Saddles hold a robot's cable sleeve, 45 mm in diameter, at the ends of the loops that flex as the arm moves. Each sits on a flat seat with two M5 threads 78 mm apart, one on each side of the sleeve, which lies on the seat midway between them. The seat is at least 40 mm long along the sleeve on the arm's castings. The sleeve must not shift or be cut when its loop swings, and fitters open the saddles with an ordinary hexagon key to change cables. Four go on each arm, so 8,000 a year are needed, for a shop with oil mist.

The sleeve needs a strap over it with a foot on each side: a hat section, cut by laser with its holes and bent four times from 2 mm S355. At 8,000 a year that needs no tool of its own.

Inside, the hat is 45 mm wide and 43 mm high, so it touches the sleeve on three sides while the seat closes the fourth. At 45 mm high it would only touch: the squeeze would be nil, and the sleeve could slide lengthwise when its loop swings. At 43 mm the screws squeeze the sleeve by 2 mm; at 8 mm long they still catch 4 mm of thread before they draw the feet down. The strip is 40 mm wide, which spreads the hold and fits the seat's length. The bends have 3 mm inside radii.

The feet reach 49 mm from the middle, 10 mm past the screws. An M5 head is 8.5 mm wide and lies clear of the bend, so a key reaches it straight from above. Tumbling takes the burr off the edges that the sleeve rubs against, and powder coat keeps rust away.

CAD program (build123d, mm):

```python
"""Saddle."""

import math
from typing import NamedTuple
from build123d import *

UP = Plane.XY
CENTRE = [(0, 0)]
METRIC = {3: (0.5, 5.5, 2.5, 3.4, 6.5), 4: (0.7, 7, 3, 4.5, 8), 5: (0.8, 8.5, 4, 5.5, 10), 6: (1, 10, 5, 6.6, 11), 8: (1.25, 13, 6, 9, 15),
          10: (1.5, 16, 8, 11, 18), 12: (1.75, 18, 10, 13.5, 20), 16: (2, 24, 14, 17.5, 26), 20: (2.5, 30, 17, 24, 48)}


class Cut(NamedTuple):
    """A machined feature from station top to station bottom.
    plane: all beyond bottom; face, slot: a cutter's track; mill: a round pocket or land; spot: a land cut in one plunge; back: the far side of a flange, outside d;
    fit: an H7 seat with its lead-in; pinslot: a dowel's slot, finished on both flanks; bore: a deep bore; lead: the lead-in at its other end; groove: for an O-ring, d its middle; drill, ream, tap: holes."""
    kind: str
    frame: Plane
    points: list
    d: float
    top: float
    bottom: float
    cored: float = 0
    pitch: float = 0


class Bolts(NamedTuple):
    """A set of socket screws: heads on station seat, threads from station face, counterbores from station top; washer: diameter and thickness of a captive one."""
    frame: Plane
    points: list
    d: int
    length: float
    seat: float
    face: float
    top: float = None
    washer: tuple = None

    @property
    def way(self):
        return 1 if self.seat > self.face else -1

    @property
    def own(self):
        """The same set, for a piece that is drawn about the set's axis."""
        return self._replace(frame=UP)

    def clear(self):
        hole = Cut("drill", self.frame, self.points, METRIC[self.d][3], self.seat, self.face - self.way)
        return [hole] if self.top is None else [Cut("mill", self.frame, self.points, self.washer[0] + 2 if self.washer else METRIC[self.d][4], self.top, self.seat), hole]

    def tapped(self, through=None):
        """The threads, two pitches past the screws' tips or past a wall of that thickness."""
        pitch, end = METRIC[self.d][0], self.face - self.way * through if through else self.seat - self.way * self.length
        return [Cut("tap", self.frame, self.points, self.d, self.face, end - self.way * math.ceil(2 * pitch), pitch=pitch)]

    def places(self, link):
        return [link * self.frame.location * station(self.seat, self.way, p) for p in self.points]


class Round(NamedTuple):
    """A turned form: from station start, each (diameter, end station) outside and inside; an inside diameter of 0 is solid."""
    start: float
    outside: list
    inside: list = ()
    edge: float = 0.5


class Strap(NamedTuple):
    """Bent strip: its middle line, thickness and width; the inside radius is one thickness and a half."""
    path: list
    t: float
    wide: float


def station(z, way=1, at=(0, 0), turn=0):
    """A place on an axis, looking along it or against it."""
    return Pos(*at, z) * Rot(0, 0, turn) * Rot(0 if way > 0 else 180, 0, 0)


def through(frame, at):
    """The parallel axis through a point of the frame."""
    return Plane(frame.from_local_coords(at), frame.x_dir, frame.z_dir)


LEAD_IN = 0.8
FACE_GROOVE = (2.7, 1.55)  # wide and deep: squeezes a 2 mm cord by 22%
SLEEVE_D = 45
SLEEVE_SQUEEZE = 2  # keeps the sleeve from sliding lengthwise when its loop swings
SADDLE_T = 2
SADDLE_LONG = 40
SADDLE_PITCH = SLEEVE_D + 33


def saddle_bolts(seat, rows=(0,)):
    return Bolts(seat, [(s * SADDLE_PITCH / 2, y) for y in rows for s in (-1, 1)], 5, 8, SADDLE_T, 0)


SADDLE = Strap([(s * u, v) for s in (-1, 1) for u, v in [(SLEEVE_D / 2 + 1, SLEEVE_D - SLEEVE_SQUEEZE + 1), (SLEEVE_D / 2 + 1, 1), (SADDLE_PITCH / 2 + 10, 1)][::s]], SADDLE_T, SADDLE_LONG)
SIDE = Plane.XZ


def figure(points):
    """A closed outline through (u, v) or (u, v, corner radius)."""
    with BuildSketch() as outline:
        with BuildLine():
            Polyline(*[p[:2] for p in points], close=True)
        make_face()
        for r, z, radius in (p for p in points if len(p) == 3):
            fillet(outline.vertices().sort_by_distance((r, z))[0], radius)
    return outline.sketch


def spin(points, frame=UP, mode=Mode.ADD):
    """Revolves an outline of (radius, station) about the frame's axis."""
    revolve(Plane(frame.origin, frame.x_dir, -frame.y_dir) * figure(points), Axis(frame.origin, frame.z_dir), mode=mode)


def prism(sketch, frame, start, end, draft=0, mode=Mode.ADD):
    """Extrudes a sketch between two stations, narrowing by the draft."""
    extrude(frame.offset(start) * sketch, abs(end - start), dir=frame.z_dir * (end - start), taper=draft, mode=mode)


def oblong(wide, long, radius=0, at=CENTRE):
    with BuildSketch() as outline:
        with Locations(*at):
            RectangleRounded(wide, long, radius) if radius else Rectangle(wide, long)
    return outline.sketch


def track(points, d):
    """What a cutter sweeps from point to point."""
    with BuildSketch() as outline:
        for a, b in zip(points, points[1:]):
            with Locations(((a[0] + b[0]) / 2, (a[1] + b[1]) / 2)):
                SlotCenterToCenter(math.dist(a, b), d, rotation=math.degrees(math.atan2(b[1] - a[1], b[0] - a[0])))
    return outline.sketch


def cutter(cut):
    """The room that one hole, pocket or seat takes, about its own axis."""
    r, way = cut.d / 2, 1 if cut.top > cut.bottom else -1
    mouth = cut.top + way * 0.5
    side = [(r, mouth), (r, cut.bottom)]
    if cut.kind in ("fit", "lead"):
        side = [(r + LEAD_IN + 0.5, mouth), (r, cut.top - way * LEAD_IN), (r, cut.bottom)]
    if cut.kind == "tap":
        side += [(r - cut.pitch / 2, cut.bottom), (r - cut.pitch / 2, cut.bottom - way * 2 * cut.pitch)]
    if cut.kind == "ream":
        side += [(r - 0.04, cut.bottom - way)]
    with BuildPart() as room:
        spin([(0, mouth), *side, (0, side[-1][1])])
    return room.part


def machine(cuts):
    for cut in cuts:
        beyond = cut.top + math.copysign(0.5, cut.top - cut.bottom)
        if cut.kind == "plane":
            prism(oblong(cut.d, cut.d, at=cut.points), cut.frame, cut.bottom, beyond, mode=Mode.SUBTRACT)
        elif cut.kind == "back":
            turn(Round(cut.top, [(cut.d + 50, cut.bottom)], [(cut.d, cut.bottom)], 0), cut.frame, Mode.SUBTRACT)
        elif cut.kind == "groove":
            turn(Round(beyond, [(cut.d + FACE_GROOVE[0], cut.bottom)], [(cut.d - FACE_GROOVE[0], cut.bottom)], 0), through(cut.frame, *cut.points), Mode.SUBTRACT)
        elif cut.kind in ("face", "slot", "pinslot"):
            prism(track(cut.points, cut.d), cut.frame, cut.bottom, beyond, mode=Mode.SUBTRACT)
        else:
            room = cutter(cut)
            with Locations(*[cut.frame.location * Pos(*p) for p in cut.points]):
                add(room, mode=Mode.SUBTRACT)


def profile(form):
    """The (radius, station) outline of a turned form, anticlockwise, with its outside corners chamfered."""
    sides = []
    for steps in (form.outside, form.inside or [(0, form.outside[-1][1])]):
        starts = [form.start, *(end for _, end in steps)]
        sides.append([(d / 2, z) for (d, end), start in zip(steps, starts) for z in (start, end)])
    sharp, points = sides[0] + sides[1][::-1], []
    for k, b in enumerate(sharp):
        a, c = sharp[k - 1], sharp[(k + 1) % len(sharp)]
        size = min(form.edge, math.dist(a, b) / 2.5, math.dist(b, c) / 2.5)
        if b[0] > 0 and size >= 0.3 and (b[0] - a[0]) * (c[1] - b[1]) > (b[1] - a[1]) * (c[0] - b[0]):
            points += [tuple(v + (w - v) * size / math.dist(b, end) for v, w in zip(b, end)) for end in (a, c)]
        else:
            points.append(b)
    return points


def turn(form, frame=UP, mode=Mode.ADD):
    spin(profile(form), frame, mode)


def fold(strap, frame):
    """Extrudes a bent strip to both sides of the frame."""
    path, sides = [Vector(*p) for p in strap.path], ([], [])
    ways = [(b - a).normalized() for a, b in zip(path, path[1:])]
    for p, before, after in zip(path, ways[:1] + ways, ways + ways[-1:]):
        left, bend = (before + after).rotate(Axis.Z, 90) / (1 + before.dot(after)), before.cross(after).Z
        for side, s in zip(sides, (1, -1)):
            q = p + left * (s * strap.t / 2)
            side.append((q.X, q.Y, strap.t * (1.5 if s * bend > 0 else 2.5)) if abs(bend) > 0.01 else (q.X, q.Y))
    prism(figure(sides[0] + sides[1][::-1]), frame, -strap.wide / 2, strap.wide / 2)


strap = SADDLE
frame = SIDE
cuts = saddle_bolts(UP).clear()

with BuildPart() as piece:
    fold(strap, frame)
    machine(cuts)

result = piece.part
```
